- Holds the upper end of an outrigger strut on a drone's round nacelle.
- Datum: nacelle axis, and the height of the mount's middle. The wall's outside radius is 66 mm.
- One half of the wall is a door that slides off square to the split line; it must open with the outrigger in place.
- Behind the fixed half are three M4 threads: one 70° from the split line at mid-height, two at 16°, 11 mm above and below.
- The strut leaves outward and down at 45°, in the plane of the split; seen from outside, the fixed half is on its left. Its eye is 12 mm wide, on an M5 bolt 82 mm from the axis and 5 mm below the middle.
- Load: 141 N along the strut, toward the nacelle.
- Ten a year; outdoors.

The door decides the shape. A band 3.5 mm thick and 40 mm high wraps 79° of the fixed half and stops 1° short of the split. The fork for the strut has to straddle that line, so its cheeks stand 0.45 mm off the wall and the door's edge slides out beneath them.

The two cheeks are 4.8 mm thick, with 12.4 mm between them for the eye. On a 5 mm bolt, 141 N gives about 3 MPa of bearing, which is little for PA12. Two screws sit close to the fork, where the load comes in, and the third holds the far end of the band against twist.

A curved band with a fork grown from it would be slow to mill. Ten a year are sintered in one piece and painted.

The part in build123d (millimetres):

```python
"""Right bracket. The nacelle's axis is z, and z = 0 is 505 mm below the mount's middle; the strut leaves toward +x, and the fixed half is at -y."""

from math import cos, radians, sin
from build123d import *

PRINT_FIT = 0.4
M4_HOLE = 4.5
M5_HOLE = 5.5
NACELLE_R = 66
HEAD_Z = 560
BAND_Z, BAND_H, BAND_T = 505, 40, 3.5
BAND_SCREWS = [(-70, 0), (-16, -11), (-16, 11)]
ROD_PIN = (82, 500)
EYE_D = 12
CLEVIS_HALF = 11
SUB = Mode.SUBTRACT
UP = (Align.CENTER, Align.CENTER, Align.MIN)


def along(at, way, across=None):
    """A place at a point, with its z along a way."""
    return Plane(origin=at, x_dir=across, z_dir=way).location


def polar(r, angle):
    return r * cos(radians(angle)), r * sin(radians(angle))


def radial(r, angle, z):
    """A place on a round wall, with its z outward."""
    return along((*polar(r, angle), z), (*polar(1, angle), 0))


def rounds(places, d, start, end, mode=Mode.ADD):
    """Bosses, or with SUB holes, from start to end along each place's z."""
    with Locations(*places), Locations((0, 0, start)):
        Cylinder(d / 2, end - start, align=UP, mode=mode)


def block(x, y, z, mode=Mode.ADD):
    """A box between two values on each axis."""
    with Locations((sum(x) / 2, sum(y) / 2, sum(z) / 2)):
        Box(abs(x[1] - x[0]), abs(y[1] - y[0]), abs(z[1] - z[0]), mode=mode)


def band_screws(hand, r, z=BAND_Z):
    return [radial(r, angle if hand > 0 else 180 - angle, z + up) for angle, up in BAND_SCREWS]


r = NACELLE_R + 0.05
with BuildPart() as bracket:
    with BuildSketch(Plane.XZ.rotated((0, 0, -80))), Locations((r, BAND_Z)):
        Rectangle(BAND_T, BAND_H, align=(Align.MIN, Align.CENTER))
    revolve(axis=Axis.Z, revolution_arc=79)
    with BuildSketch(Plane.XZ) as cheek:
        x, z = ROD_PIN
        Polygon((r + 0.4, BAND_Z - BAND_H / 2), (x + 9, z - 10), (x + 9, z + 8), (r + 0.4, BAND_Z + BAND_H / 2 + 4), align=None)
        fillet(cheek.vertices().group_by(Axis.X)[-1], 8)
    extrude(amount=CLEVIS_HALF, both=True)
    block((r + BAND_T + 0.5, x + 10), (-(EYE_D + PRINT_FIT) / 2, (EYE_D + PRINT_FIT) / 2), (0, HEAD_Z), SUB)
    rounds([along((x, 0, z), (0, 1, 0))], M5_HOLE, -20, 20, SUB)
    rounds(band_screws(1, r), M4_HOLE, -1, 5, SUB)

result = bracket.part
```
